When a robot's swing runs away, a dog under its turning hub strikes a clamped shoe, which must slide along a fixed track and brake it. Design the track. Datum: the swing axis, on the column's cover plate; x points to the track's middle.

- Shoe: rests 10 mm above the plate at 85 mm radius. A curved nut grips from below: tongue 9.7 mm wide, flange 19 x 4.5 mm, 19° long. They are pulled together with 32 kN.
- The shoe slides 28° either way at up to 10 kN, then meets a solid end.
- Fixing: two 18 mm seats, 10 mm deep, in an aluminium housing under the 5 mm plate, with M8 threads below them, at x 59, y ±59. The plate's holes are 18.6 mm.
- Room: a reducer fills radius 70; the hub turns 21 mm up; the dog sweeps to radius 92.5 from 11 mm up; the plate ends at x 101.
- Oil mist; 200 a year.

The nut's 19° plus 28° each way make a slot 75° long and 10 mm wide at 85 mm radius. A 20 mm recess, 5 mm deep from below, hides the nut's flange and leaves lips 5 mm thick. Shoe and nut squeeze these lips from both sides: 32 kN over two strips of about 4.5 x 28 mm is some 127 MPa. That, with sliding on top, asks for steel, so the stop is milled from C45 and blackened.

The blow must not hang on the screws. Two 17.9 mm pegs, in one piece with the stop, pass the plate and enter the housing by 9.5 mm. If one took all 10 kN, the aluminium would see about 60 MPa. The M8 screws run through the pegs and only hold the stop down, with their heads sunk 8.5 mm.

Two rims rise to 20 mm on the outer corners, 1 mm under the hub. They begin at radius 95, outside the dog's path.

The part in FreeCAD (millimetres):

```python
"""Swing stop."""

import math

import FreeCAD as App
import Part
from FreeCAD import Vector

UP = Vector(0, 0, 1)
DOWN = Vector(0, 0, -1)
CLEAR = {3: 3.4, 4: 4.5, 5: 5.5, 6: 6.6, 8: 9, 10: 11}
SINK = {3: 6, 4: 8, 5: 9, 6: 11, 8: 14}
KEY_PLAY = 0.1


def grid(us, vs):
    return [(u, v) for u in us for v in vs]


def pair(half, middle=0):
    return (middle - half, middle + half)


CAP_T = 5
DOG_TIP = -92
DOG_H = 10
SWING_STOP_BASE = 10
SWING_STOP_SINK = 8.5
SWING_STOP_SCREWS, PEG_D, PEG_DEPTH = grid([59], pair(59)), 18, 10
TRACK_R, CUSHION_ANGLE = 85, 28  # the struck shoe slides so far along the stop's T-slot, either way
TRACK_SLOT, TRACK_SLOT_R, TRACK_RECESS, TRACK_RECESS_R, TRACK_T = 10, 4.5, 20, 5.5, 5
SHOE_NUT_ARC = 19


def on_z(z, points):
    return [Vector(x, y, z) for x, y in points]


def boss(points, way, d, length):
    return [Part.makeCylinder(d / 2, length, p, way) for p in points]


def counterbore(points, way, m, depth, sink):
    return boss(points, way, CLEAR[m], depth) + boss(points, way, SINK[m], sink)


def track_band(width, arc, corner, height):
    """A strip along the stop's track, arc degrees long, with round corners."""
    inner, outer = pair(width / 2, TRACK_R)
    half = math.radians(arc / 2)

    def at(r, angle):
        return Vector(r * math.cos(angle), r * math.sin(angle), 0)

    outline = Part.Wire([
        Part.Arc(at(outer, -half), at(outer, 0), at(outer, half)).toShape(),
        Part.LineSegment(at(outer, half), at(inner, half)).toShape(),
        Part.Arc(at(inner, half), at(inner, 0), at(inner, -half)).toShape(),
        Part.LineSegment(at(inner, -half), at(outer, -half)).toShape(),
    ])
    band = Part.Face(outline).extrude(UP * height)
    return band.makeFillet(corner, [e for e in band.Edges if e.BoundBox.ZLength > height / 2])


arc = SHOE_NUT_ARC + 2 * CUSHION_ANGLE

corners = [(46, -72), (84, -72), (99, -54), (99, 54), (84, 72), (46, 72)]
base = Part.Face(Part.makePolygon(on_z(0, corners + corners[:1])))
part = base.extrude(UP * SWING_STOP_BASE).cut(Part.makeCylinder(71, SWING_STOP_BASE))

top = Vector(0, 0, SWING_STOP_BASE)
dogs = base.translated(top).extrude(UP * DOG_H)
dogs = dogs.cut(Part.makeCylinder(3 - DOG_TIP, DOG_H, top))
dogs = dogs.cut(Part.makeBox(200, 76, DOG_H, Vector(-100, -38, SWING_STOP_BASE)))
part = part.fuse(dogs).removeSplitter()

part = part.cut(track_band(TRACK_SLOT, arc, TRACK_SLOT_R, SWING_STOP_BASE))  # its ends are the last, solid stop
part = part.cut(track_band(TRACK_RECESS, arc + 1, TRACK_RECESS_R, SWING_STOP_BASE - TRACK_T))
part = part.multiFuse(boss(on_z(0, SWING_STOP_SCREWS), DOWN, PEG_D - KEY_PLAY, CAP_T + PEG_DEPTH - 0.5))  # take the blow into the housing
for tool in counterbore(on_z(SWING_STOP_BASE, SWING_STOP_SCREWS), DOWN, 8, 30, SWING_STOP_SINK):
    part = part.cut(tool)

result = part.removeSplitter()
Part.show(result)
```
